A child in a walking robot rests its forearms on a padded tray in front of its chest. This is the stiff board under the padding.

- Datum: midway between two posts, which stand 192 mm to the left and right.
- A block on each post supports the board from below. Each has two M5 screws coming up, 14.5 mm ahead of and behind the post's centre.
- Both forearms need at least 420 mm across and, under each, 165 mm fore and aft.
- The child's chest comes close from behind.
- Foam is glued on top, and a formed cover is drawn over it and round the board's edge.
- The child leans on it with 200 N, at worst in the middle.
- Dry indoor use; 60 a year.

Plywood takes glue and pronged nuts well and is light for its stiffness, and a router cuts any outline at the same cost. So the board can follow the child: a kidney of tangent arcs, 470 mm wide and 231 deep, with a hollow 47 mm deep for the chest. It has no corner at which the cover could crease.

The posts are 384 mm apart. A load of 200 N in the middle makes 200 x 384 / 4 = 19.2 N m. The board is 184 mm deep there, and at 12 mm thickness its section is 4,416 mm³, so the stress is 4.3 MPa and the sag about 1 mm.

Four 6.5 mm holes take tee nuts from above. The foam then covers them, and the screws stay reachable from below.

The part in CadQuery (millimetres):

```python
"""Tray board. The origin lies in the hollow, level with the underside, 39 mm behind the point midway between the posts; x points forward, away from the child."""

import math
import cadquery as cq

SIDES = (-1, 1)
POST_Y = 192
TRAY_POST_X = 39
TRAY_BOARD_T = 12
TRAY_LOBE, TRAY_LOBE_R, TRAY_FRONT, TRAY_BACK = (35, 156), 79, 187, 3
TRAY_SCREW = 14.5


def tray_outline():
    """A kidney of four tangent arcs: two lobes, the front and the hollow for the child."""
    (x, y), r = TRAY_LOBE, TRAY_LOBE_R
    touch = []
    for apex, way in ((TRAY_FRONT, 1), (TRAY_BACK, -1)):
        gap = apex - x - way * r
        centre = x - (y * y - gap * gap) / (2 * gap)
        reach = way * r / math.hypot(x - centre, y)
        touch.append((x + (x - centre) * reach, y + y * reach))
    flip = lambda p: (p[0], -p[1])
    (front, back), tip = touch, (x, y + r)
    return (
        cq.Workplane("XY")
        .moveTo(*flip(front))
        .threePointArc((TRAY_FRONT, 0), front)
        .threePointArc(tip, back)
        .threePointArc((TRAY_BACK, 0), flip(back))
        .threePointArc(flip(tip), flip(front))
        .close()
    )


TRAY_NUTS = [(TRAY_POST_X + x * TRAY_SCREW, s * POST_Y) for s in SIDES for x in SIDES]


def make_tray_board():
    return (
        tray_outline()
        .extrude(TRAY_BOARD_T)
        .faces(">Z")
        .workplane(origin=(0, 0, 0))
        .pushPoints(TRAY_NUTS)
        .hole(6.5)
    )


result = make_tray_board()
```
